- Turns the stroke of a push rod into the closing of a robot's finger. Two work side by side in each finger: 20 a year.
- Datum: the finger's pivot, a fixed pin of 4 mm.
- Rod: it moves in a straight line that passes 17 mm from the pivot and carries a 3 mm cross pin. It cannot give way sideways.
- Link to the fingertip: on a 3 mm pin, 12 mm from the pivot on the other side. With the finger straight, that pin stands square to the rod's line. The pin is fixed in both cranks.
- Motion: 45° to open and 22° to close, from straight.
- Room: the rod is 6 mm thick and runs between the two cranks; the finger's fork is 11 mm wide inside.
- Force: 200 N at most from the rod, shared by the two.
- Steel pins, no regular greasing, near 0 °C.

Between rod and fork there are 2.5 mm on each side, so the crank is a flat 2 mm plate. Phosphor bronze runs on steel pins with little grease. The plate is laser cut, and its round holes are drilled or reamed in a jig.

The rod's pin keeps to a straight line while the crank swings, so it needs a slot. The slot leans 9° from the line through pivot and link pin. It then works from 36° on one side to 31° on the other, instead of 45° and 22°. The pin's distance changes only from 17 to 17 / cos 36° = 21 mm, and a slot from 15 to 23.5 mm holds that. It is 3.3 mm wide.

At 36° each crank takes 100 / cos 36° = 124 N at 21 mm, or 2.6 N m. The plate is about 12.6 mm high at the pivot hole, which gives some 50 MPa.

The pivot hole has 0.1 mm of play. The link pin's hole is reamed to 3 mm for a press fit.

The model, in build123d:

```python
"""Finger crank."""

import math
from build123d import *

FINGER_PIN = 4
SMALL_PIN = 3
LEVER_RISE = 9
CRANK_ARM = 12
CRANK_T = 2
CRANK_SLOT = (15, 23.5)


def broken(corners):
    """A closed outline with each corner (a, b, c) chamfered by c."""
    points = []
    for before, here, after in zip(corners[-1:] + corners[:-1], corners, corners[1:] + corners[:1]):
        for other in (before, after) if len(here) > 2 else (None,):
            share = here[2] / math.dist(here[:2], other[:2]) if other else 0
            points.append(tuple(here[i] + share * (other[i] - here[i]) if other else here[i] for i in (0, 1)))
    return points


def outline(corners, plane=Plane.XZ):
    """A sketch through corners; on the usual plane they are (radius, z) of a turned section."""
    return plane * Face(Wire.make_polygon(broken(list(corners))))


def rounded(corners, plane=Plane.XY):
    """A sketch through corners (a, b, radius)."""
    face = Face(Wire.make_polygon([c[:2] for c in corners]))
    for c in corners:
        if len(c) > 2:
            face = face.fillet_2d(c[2], [face.vertices().sort_by_distance(c[:2])[0]])
    return plane * face


def hole(at, along, d, depth, **more):
    """A hole from the face at `at`. More: tap (the thread), tap_depth, countersink, ream, blind."""
    return dict(at=tuple(at), along=tuple(along), d=d, depth=depth, **more)


def drill(holes):
    """Cuts holes in the piece that is being built."""
    tools = []
    for h in holes:
        r, depth, sink = h.get("ream", h.get("tap", h["d"])) / 2, h["depth"], h.get("countersink", 0) / 2
        mouth = [(0, -1), (sink, -1), (sink, 0), (r, sink - r)] if sink else [(0, -1), (r, -1)]
        thread = [(r, h["tap_depth"]), (h["d"] / 2, h["tap_depth"])] if "tap_depth" in h else []
        tip = h["d"] / 2 if thread else r
        shape = outline([*mouth, *thread, (tip, depth), (0, depth + 0.6 * tip * h.get("blind", False))])
        tools.append(Solid.revolve(shape, 360, Axis.Z).moved(Plane(h["at"], z_dir=h["along"]).location))
    add(tools, mode=Mode.SUBTRACT)


def polar(pcd, count, z, start=0):
    return [(pcd / 2 * math.cos(a), pcd / 2 * math.sin(a), z) for a in (math.radians(start + 360 * k / count) for k in range(count))]


UP, DOWN = (0, 0, 1), (0, 0, -1)
CRANK_PIN_AT = polar(2 * CRANK_ARM, 1, CRANK_T, -LEVER_RISE)[0]
CRANK_PLAN = [(-CRANK_SLOT[1] - 2.5, -4.2, 3), (0, -6.5, 10), (14.5, -5.5, 3), (15.2, 1, 3), (0, 6.3, 10), (-CRANK_SLOT[1] - 2.5, 4.2, 3)]
CRANK_SLOT_PLAN = [(-x, side * (SMALL_PIN + 0.3) / 2, 1.5) for x, side in ((CRANK_SLOT[1], -1), (CRANK_SLOT[0], -1), (CRANK_SLOT[0], 1), (CRANK_SLOT[1], 1))]
CRANK_HOLES = [hole((0, 0, CRANK_T), DOWN, FINGER_PIN + 0.1, CRANK_T, countersink=FINGER_PIN + 0.7), hole(CRANK_PIN_AT, DOWN, SMALL_PIN - 0.2, CRANK_T, ream=SMALL_PIN, countersink=SMALL_PIN + 0.6)]

with BuildPart() as crank:
    extrude(rounded(CRANK_PLAN), CRANK_T, dir=UP)
    extrude(rounded(CRANK_SLOT_PLAN), CRANK_T, dir=UP, mode=Mode.SUBTRACT)
    drill(CRANK_HOLES)

result = crank.part
```
